Two copper charging blades slide out of a robot's tail to meet a dock. This part joins them to a rail carriage and to the rod that pushes them. Datum: centre of the carriage's downward mounting face; y is the way of travel.

- Carriage: 27 × 34 mm, four M3 threads 4 mm deep at x ±10, y ±7.5.
- Blades: 16 × 5 mm copper, along y at x ±25, with their upper faces 24 mm below the datum. Each has two holes for M4 screws at y ±12.
- Push rod: on x 0, 11 mm below the datum. Its end stands at y −18, with an M4 thread 11 mm deep.
- The blades carry 44 V and 15 A and must stay insulated from each other, the rod and the carriage, which are earthed.
- Push 90 N, at most 120 N.
- Damp air, −20 to +40 °C.
- 300 a year.

Insulation and stiffness in one block point to phenolic laminate. At 300 a year it is milled from the slab; a mould would not pay its way in use.

The block is 70 × 36 × 24 mm. The height is the step from carriage to blades, and half the length brings its face to the rod's end. The width leaves 10 mm outside each blade's middle.

The M3 screws go up from below, with their heads sunk 11 mm into the block. That leaves 13 mm under each head, so a 16 mm screw enters the carriage by 3 mm. The holes for the blades' M4 screws stand at x ±25, more than 9 mm to the side of the carriage.

A 4.5 mm hole runs through the whole length on the rod's axis. One long screw from the far side draws the block onto the rod, so the push lands on a flat face and the pull on a screw head, not on threads in laminate.

The part in FreeCAD (millimetres):

```python
"""Contact carrier. z = 0 is its underside, where the blades lie; the brief's datum is the middle of its top, at z = 24."""

import FreeCAD as App
import Part
from FreeCAD import Vector

CLEAR = {2: 2.4, 3: 3.4, 4: 4.5, 5: 5.5, 6: 6.6, 8: 9}
COUNTERBORE = {3: 6.5, 4: 8, 5: 10, 6: 11}
CARRIER = (70, 36, 24)
CARRIAGE_H = 13
CARRIAGE_HOLES = (20, 15)
BLADE_X = 25
BLADE_SCREW_PITCH = 24
ROD_DROP = 24
UP = Vector(0, 0, 1)
SIDES = (-1, 1)
QUARTERS = [(a, b) for b in SIDES for a in SIDES]


def grid(across, along):
    """The four corners of a hole pattern."""
    return [Vector(a * across / 2, b * along / 2, 0) for a, b in QUARTERS]


def drill(shape, places, diameter, depth, direction=UP):
    return shape.cut([Part.makeCylinder(diameter / 2, depth, place, direction) for place in places])


def counterbore(shape, places, size, sink, depth):
    shape = drill(shape, places, CLEAR[size], depth)
    return drill(shape, places, COUNTERBORE[size], sink)


BLADE_HOLES = grid(2 * BLADE_X, BLADE_SCREW_PITCH)
ROD_FACE = Vector(0, CARRIER[1] / 2, CARRIER[2] + CARRIAGE_H - ROD_DROP)

carrier = Part.makeBox(*CARRIER, Vector(-CARRIER[0] / 2, -CARRIER[1] / 2, 0))
carrier = carrier.makeFillet(3, [e for e in carrier.Edges if e.BoundBox.ZLength > 1])
carrier = counterbore(carrier, grid(*CARRIAGE_HOLES), 3, 11, CARRIER[2])
carrier = drill(carrier, BLADE_HOLES, 4, CARRIER[2])
carrier = drill(carrier, [ROD_FACE], CLEAR[4], CARRIER[1], Vector(0, -1, 0))

result = carrier
Part.show(result)
```
